Four separate arms of a small quadcopter meet in the middle of its frame. This part closes the clamp from below and presses their roots against a plate above.

Measure from the middle of the frame, nose to -x. The roots are 20 mm wide and lie 50.5 degrees either side of the x axis. Eight M3 button screws, heads 5.7 mm across and 1.65 high, come up through this part at (±17.5, ±23) and (±7.5, ±7.5). At full thrust each arm's inner end pushes down with about 58 N.

Four more screw heads, also 5.7 mm, hold the flight controller at (±15.25, ±15.25). They hang clear above this part, but must go in and out through it from below. Landing pads begin 46.5 mm out along each arm, and the floor is 10 mm below the arms. The shop turns plates over by hand. Make 2,000 a year, the first from rack sheet to prove fits.

One plate under all four roots can drop as a unit when the screws are slackened, while the other arms stay on their screws. It is routed from 2 mm phenolic laminate for the fit set, and from carbon-epoxy for flight.

The outline is a four-lobed star. Each lobe is as wide as the arm, 20 mm, and ends in a 10 mm radius 36.5 mm from the middle, clear of the landing pads. The inside corners are rounded at 8.5 and 10 mm, so the outline needs no small cutter.

The clamp holes are 3.2 mm. The four holes for the controller's screws are 6 mm, so the 5.7 mm heads pass through with 0.15 mm all round.

With 2 mm of plate and 1.65 mm of head, 6.35 mm is left above the floor. Only the outer face is chamfered, since the other lies on the arms. The whole plate is therefore cut in one set-up.

The model, in build123d:

```python
"""Lower brace. Its chamfered face is the outer one; the other lies on the arms."""

import math
from build123d import *

BRACE_T = 2
M3_HOLE = 3.2
PLATE_CHAMFER = 0.3
ARM_ANGLE = 50.5
ARM_W = 20
LOBE_AT = 26.5
WAIST_R = 8.5
CROTCH_R = 10
OUTER_SCREW = (17.5, 23)
INNER_SCREW = (7.5, 7.5)
STACK = 30.5  # flight controller pattern, 30.5 x 30.5, M3
STACK_CLEARANCE = 6  # the brace passes over the heads of the stack screws


def quarters(x, y):
    return [(x, y), (-x, y), (-x, -y), (x, -y)]


CLAMP_SCREWS = quarters(*OUTER_SCREW) + quarters(*INNER_SCREW)


def corners(sketch, *points):
    return [sketch.vertices().sort_by_distance((x, y, 0))[0] for x, y in points]


def rims(plate):
    """The edges of a plate's two faces. They are eased wherever a hand, wire or strap can touch."""
    return plate.edges().filter_by(Plane.XY)


def star():
    """The four-lobed outline that clamps the arm roots."""
    with BuildSketch() as outline:
        for side in (1, -1):
            SlotCenterToCenter(2 * LOBE_AT, ARM_W, rotation=side * ARM_ANGLE)
        waist = ARM_W / 2 / math.cos(math.radians(ARM_ANGLE))
        crotch = ARM_W / 2 / math.sin(math.radians(ARM_ANGLE))
        fillet(corners(outline, (0, waist), (0, -waist)), WAIST_R)
        fillet(corners(outline, (crotch, 0), (-crotch, 0)), CROTCH_R)
    return outline.sketch


with BuildPart() as brace:
    extrude(star(), amount=BRACE_T)
    chamfer(rims(brace).group_by(Axis.Z)[-1], PLATE_CHAMFER)
    with BuildSketch():
        with Locations(*CLAMP_SCREWS):
            Circle(M3_HOLE / 2)
        with GridLocations(STACK, STACK, 2, 2):
            Circle(STACK_CLEARANCE / 2)
    extrude(amount=BRACE_T, mode=Mode.SUBTRACT)

result = brace.part
```
